A servo motor's 14 mm shaft, with a shoulder, a 5 mm key and a screw in its end, drives a gear reducer through this hub. Heights count from the hub's motor end. A coupling ring, 40 mm outside and 31 mm in the bore, rests on the hub at 5 mm; two slots across its lower face, 8 mm wide and 3.6 mm deep, take the drive. Above it the cam's web, with a 25.6 mm bore, lies from 11.5 to 17.5 mm and must float sideways. Two 25 × 35 × 0.5 mm washers and a 25 mm circlip, 1.2 mm thick, hold this stack with 0.1 mm of end play. Screw heads turn slowly at 25 mm, outside a 26 mm circle; within it there is room up to 33 mm, where a 20 mm bore lets the shaft's screw in. The hub runs at up to 4,800 rpm in grease and carries 6.2 N m at peaks, 12 N m in rare shocks. The gear also thrusts the cam along the axis with about 300 N at peaks, away from the motor when driving and towards it when braking. 3,000 a year are required.

One piece has to grip the shaft, drive the ring and keep the stack together. Tempered 42CrMo4 bar is turned, its lugs are milled and its keyway is broached, with no hardening afterwards to distort the H7 bore.

A 40 mm flange gives the ring its seat at 5 mm. Two lugs, 7.96 mm wide and 3 mm high, stand on it. Their feet have 3.5 mm radii that end 14.7 mm out along the lug. The ring's slots start at 15 mm, so only straight flanks touch.

The 25 mm shank leaves the cam 0.3 mm of float all round. The washers end at 18.5 mm, where a 1.3 mm groove begins; with a 1.2 mm clip that gives the 0.1 mm of end play. At the groove, 2.3 mm of steel is left outside the keyway's corners. The hub ends at 22 mm, 3 mm short of the screw heads, and the shaft's end screw bears on that face through a washer, 18 mm across and 3 mm thick, as its head alone would drop into the bore. Both stand free inside the circle of screw heads.

The model, in FreeCAD:

```python
"""Input hub. Keyed hub for the motor's shaft, with the two lugs that drive the insert. Origin: its motor end."""

import math
import FreeCAD as App
import Part
from FreeCAD import Vector

EDGE = 0.5  # chamfer of outer edges and lead-ins
BREAK = 0.3  # chamfer of small edges
CAM_WEB_T = 6
LUG_W, LUG_H, LUG_PLAY = 8, 3, 0.04
INSERT_D = 40
INSERT_T = 6.5
HUB_D, HUB_L, HUB_NOSE, HUB_FLANGE_T, HUB_SHANK_D, HUB_LUG_R = 26, 22, 2, 3, 25, 3.5
SHAFT_D, KEY_W, KEY_ACROSS = 14, 5, 16.3  # H7 bore and DIN 6885 keyway for the motor's shaft, whose end screw holds the hub against the thrust
WASHERS = 2
WASHER_T = 0.5
CLIP_GROOVE_D = 23.9
CLIP_GROOVE_W = 1.3
INSERT_Z = HUB_NOSE + HUB_FLANGE_T
WASHER_Z = INSERT_Z + INSERT_T + CAM_WEB_T
CLIP_Z = WASHER_Z + WASHERS * WASHER_T


def section(*corners):
    """Half section of a turned piece, from corners (diameter, z), or (diameter, z, chamfer)."""
    points = [Vector(d / 2, 0, z) for d, z, *_ in corners]
    outline = []
    for i, (d, z, *edge) in enumerate(corners):
        corner = points[i]
        if edge:
            for neighbour in (points[i - 1], points[(i + 1) % len(points)]):
                outline.append(corner + (neighbour - corner).normalize() * edge[0])
        else:
            outline.append(corner)
    return Part.Face(Part.makePolygon(outline + outline[:1]))


lugs = INSERT_Z + LUG_H
hub = section(
    (SHAFT_D, 0, EDGE), (HUB_D, 0, EDGE), (HUB_D, HUB_NOSE), (INSERT_D, HUB_NOSE, BREAK), (INSERT_D, lugs, BREAK), (HUB_SHANK_D, lugs),
    (HUB_SHANK_D, CLIP_Z), (CLIP_GROOVE_D, CLIP_Z), (CLIP_GROOVE_D, CLIP_Z + CLIP_GROOVE_W), (HUB_SHANK_D, CLIP_Z + CLIP_GROOVE_W),
    (HUB_SHANK_D, HUB_L, EDGE), (SHAFT_D, HUB_L, EDGE)).revolve(Vector(0, 0, 0), Vector(0, 0, 1), 360)

# Core and lugs that stay, with fillets where the lugs meet the core
width = LUG_W - LUG_PLAY
core = Part.makeCylinder(HUB_D / 2, LUG_H, Vector(0, 0, INSERT_Z))
bar = Part.makeBox(3 * INSERT_D, width, LUG_H, Vector(-1.5 * INSERT_D, -width / 2, INSERT_Z))
core = core.fuse(bar).removeSplitter()
roots = [e for e in core.Edges
         if e.BoundBox.ZLength > LUG_H / 2
         and abs(math.hypot(e.CenterOfMass.x, e.CenterOfMass.y) - HUB_D / 2) < 0.01]
core = core.makeFillet(HUB_LUG_R, roots)

beside = Part.makeCylinder(INSERT_D, LUG_H, Vector(0, 0, INSERT_Z)).cut(core)
hub = hub.cut(beside)
hub = hub.cut(Part.makeBox(KEY_ACROSS - SHAFT_D / 2, KEY_W, HUB_L, Vector(0, -KEY_W / 2, 0)))

result = hub
Part.show(result)
```
